One of two uprights in the portal that joins a crane hook to a sheet lifter's beam. It also carries one arm of the steering handle. Heights are from its lower end.

- It stands on a flat foot plate and ends at 354 mm under a flat cap.
- A horizontal member, 76.2 mm high and 50.8 mm deep, meets its inner face, centred at 308 mm. The clear span between the posts is 395 mm.
- The handle's plate, 44 mm wide and 100 mm high, lies flat on the same face, centred at 102 mm. Its two M8 bolts, at 66 and 138 mm, go into round threaded inserts of 15.8 mm diameter.
- The hook pulls with 3.8 kN at mid-span, and 6.7 kN at proof load.
- The handle brings up to 560 N downward, 663 mm in front of the post's middle, when it is pushed at its outer end.
- Indoor use with knocks; 150 a year.

The handle's plate sets the depth. It needs 44 mm of flat face, and a tube 63.5 mm deep with 8 mm corners offers 47.5 mm. The tube is 44.45 mm wide with a 5 mm wall.

Stresses stay low. If the portal's corner is rigid, the hook bends the post at proof load by 6.7 kN x 395 mm / 8 = 331 N·m, or 28 MPa. The handle adds up to 371 N·m the other way, about 25 MPa. Direct pull is 3.4 kN / 930 mm² = 4 MPa.

S235 tube is sawn to 354.2 mm and needs no other shaping than two 16 mm holes in the inner face, at 66.2 and 138.2 mm. They take the inserts with 0.2 mm of play, because a 5 mm wall alone is short for an M8 thread that is often loaded. The post is welded into the portal and powder coated with it.

The part in CadQuery (millimetres):

```python
"""Left post."""

import cadquery as cq

SIDES = (-1, 1)
FOOT_T = 12.7
LIP_Z = 40
BEAM_W = 76.2
BEAM_Z = LIP_Z + 232
BEAM_TOP = BEAM_Z + BEAM_W / 2
POST_W, POST_D, POST_WALL, POST_R = 44.45, 63.5, 5, 8
POST_Z, POST_TOP = BEAM_TOP + FOOT_T, LIP_Z + 637
INSERT_HOLE = 16
HANDLE_Z = LIP_Z + 385
TAB_PITCH = 72
BOX_Z = LIP_Z + 515
BOX_SCREW_Z = 98
FRAME_EARTH_Z = -70


def box_section(w, h, wall, r, length):
    outer = cq.Workplane("XY").rect(w, h).extrude(length).edges("|Z").fillet(r)
    inner = (
        cq.Workplane("XY")
        .rect(w - 2 * wall, h - 2 * wall)
        .extrude(length)
        .edges("|Z")
        .fillet(r - wall)
    )
    return outer.cut(inner)


def side_holes(side, heights, diameter):
    """Cutters through the wall on one x side of the post."""
    return (
        cq.Workplane("YZ", origin=(side * POST_W / 2, 0, 0))
        .pushPoints([(0, z) for z in heights])
        .circle(diameter / 2)
        .extrude(-side * 2 * POST_WALL)
    )


TAB_HOLES_Z = [HANDLE_Z + side * TAB_PITCH / 2 - POST_Z for side in SIDES]
BOX_HOLES_Z = [BOX_Z + side * BOX_SCREW_Z - POST_Z for side in SIDES]
EARTH_HOLE_Z = BOX_Z + FRAME_EARTH_Z - POST_Z
carries_box = False

tube = box_section(POST_W, POST_D, POST_WALL, POST_R, POST_TOP - POST_Z)
tube = tube.cut(side_holes(-1, TAB_HOLES_Z, INSERT_HOLE))
if carries_box:
    tube = tube.cut(side_holes(1, BOX_HOLES_Z, INSERT_HOLE))
    tube = tube.cut(side_holes(1, [EARTH_HOLE_Z], 5))  # M5 for the frame's earth

result = tube
```
